- Job: closes the gap in a warehouse cart's side frame, outboard of a drive wheel. It must come off so that the wheel can be drawn out sideways.
- Datum: x from the wheel's axle along the cart, z from the floor.
- It bolts to two frame members, which end at x = ±108 and are 135 high at the top. Each has four M8 threads, at x = ±122 and ±158, z = 77 and 121. The flanges of a sheet wheel guard, 2 mm thick, lie in between and are clamped too.
- Tool holes of 26 mm at x = ±190, z = 72 must stay open.
- Steel tabs at x = ±130 reach up to z = 58.
- A plastic cover hangs 12 mm outside the outer face of these flanges; screw heads must fit behind it.
- Load: bending in its own plane, 120 N m at worst.
- Dry warehouse floor, 200 a year.

The bridge has to carry 120 N m in a space 12 mm deep, so I use a flat plate on edge: 344 x 72 x 6 mm in S235. With button heads of 4.4 mm it takes 10.4 mm.

The height runs from z = 63, which is 5 mm above the tabs, to 135, flush with the frame. The ends at x = ±172 stay 5 mm clear of the tool holes and leave 14 mm beyond the last screws.

The weakest section is through two 9 mm holes. Its modulus is about 3,700 mm³, so 120 N m gives 32 MPa. Four screws an end share the moment at a radius of 28 mm: 120/(4 x 0.028), about 1,070 N each, which clamped M8 screws hold by friction.

The outline and all eight holes are cut by laser in one go, with no fold and no tapping, and the corners are rounded to 8 mm. It is powder coated.

The part in OpenSCAD (millimetres):

```openscad
// Bridge, drawn flat about its middle: x is the brief's x, y is the height, with y = 0 at 99 above the floor, and z = 0 is the face on the guard's flanges.

$fn = 96;
eps = 0.01;

SIDES = [-1, 1];  // left and right, or front and rear
CLEAR_8 = 9;  // ISO 273 medium

// The corners of a rectangle about (x, y).
function grid(dx, dy, x = 0, y = 0) =
    [for (i = SIDES, j = SIDES) [x + i * dx / 2, y + j * dy / 2]];

PLATE_T = 6;
SILL_X0 = 108;
BRIDGE_L = 344;
BRIDGE_H = 72;
BRIDGE_R = 8;
SILL_SCREWS = grid(36, 44, SILL_X0 + 32);
BRIDGE_SCREWS = [for (end = SIDES, p = SILL_SCREWS) [end * p[0], p[1]]];

// A plate about the origin, its upright edges rounded by r.
module slab(length, width, thickness, r) {
    linear_extrude(thickness)
        offset(r = r)
            square([length - 2 * r, width - 2 * r], center = true);
}

// Through holes from the places up along z.
module holes(places, d, depth) {
    for (p = places)
        translate([p[0], p[1], -eps])
            cylinder(d = d, h = depth + 2 * eps);
}

difference() {
    slab(BRIDGE_L, BRIDGE_H, PLATE_T, BRIDGE_R);
    holes(BRIDGE_SCREWS, CLEAR_8, PLATE_T);
}
```
